A 4 mm polished steel piston slides 19.5 mm in a pipette's removable lower unit. Above its seal it needs guiding, and the same part must shut the piston into its sleeve. Heights are from the sleeve's foot.

- Sleeve: bore 7.5 mm up to height 2.8, narrowing slightly above. The part must stay in it when the sleeve is unscrewed.
- Shaft: a step at height -1, from 8.3 mm diameter outwards. The part gets there through an M10 x 0.75 thread and is clamped between step and sleeve.
- Seal spring: 7.2 mm outside, 6.2 inside, presses up at height -1 with 4 N.
- A 6.7 mm steel core on the piston must be stopped at height 4.0, against up to 5.6 N.
- Greased piston, sample vapour, steam at 121 °C.
- 20,000 a year.

The piston must run true without wearing its polish, in steam and vapour. PVDF slides well on steel and bears both, and a bush in it moulds on a single pin.

The bore is moulded at 4.2 mm, and with no press to close it, it stays so. That leaves 0.1 mm a side for grease, while the part still guides over its full 5 mm height.

A plug of 7.45 mm slips into the sleeve's 7.5 mm bore, and a 7.7 mm bead round it at height 1.5 snaps into a groove there, so guide, piston and sleeve come out as one. Above height 2.8 the plug tapers, which leads it in and keeps it off the narrowing bore. Its flat top at 4.0 is the core's lower stop.

A plain press, with a plug of 7.58 mm, can't be trusted after steam: the hot plug creeps in its sleeve of glass-filled PPS, and on cooling from 121 °C it shrinks about 0.08 mm more than the bore, which is all the press there is. The bead needs no press. In steam the 7.45 mm plug outgrows its 0.05 mm of room by about 0.03 mm, and if it creeps by all of that, the bead is still 0.17 mm wider than the bore. Once the pin is drawn, the bead springs out of its mould.

The groove is asked of the sleeve's designer: 7.9 mm across, from height 1.2 to 2.1. It is cut after moulding, as glass-filled PPS is too stiff to spring off a core, and it leaves about 0.6 mm of wall under the M10 thread.

The flange is 9 mm across and 1 mm thick. That passes the M10 thread, whose crests stand at about 9.2 mm, and still reaches 0.35 mm a side over the shaft's step. Its underside also takes the spring.

The model, in build123d:

```python
"""Piston guide."""

from build123d import *

SLEEVE_FOOT = 140
PISTON_D, PISTON_L, PISTON_END = 4, 45.5, 105
OVERRUN = 2.5
CORE_SEAT = 4
CORE_FOOT = PISTON_END + PISTON_L - CORE_SEAT
GUIDE_D, GUIDE_SEAT, GUIDE_FLANGE = 7.5, 2.8, 1
BEAD_D, BEAD_Z = 7.7, 1.5  # snaps into a 7.9 mm groove in the sleeve's bore


def outline(plane, *corners):
    """A closed outline; a corner's third number is its radius."""
    with BuildSketch() as sketch:
        Polygon(*[c[:2] for c in corners], align=None)
        for x, y, r in (c for c in corners if len(c) == 3):
            fillet(sketch.vertices().sort_by_distance((x, y, 0))[0], r)
    return plane * sketch.sketch


bore, plug, bead, top = PISTON_D / 2 + 0.1, GUIDE_D / 2 - 0.025, BEAD_D / 2, CORE_FOOT - OVERRUN - SLEEVE_FOOT
with BuildPart() as guide:
    revolve(outline(Plane.XZ, (bore, -GUIDE_FLANGE), (4.5, -GUIDE_FLANGE), (4.5, 0), (plug, 0),
                    (plug, BEAD_Z - 0.25), (bead, BEAD_Z - 0.1), (bead, BEAD_Z + 0.1), (plug, BEAD_Z + 0.6),  # steep below to hold, gentle above to lead in
                    (plug, GUIDE_SEAT), (plug - 0.4, top), (bore, top)), Axis.Z)

result = guide.part
```
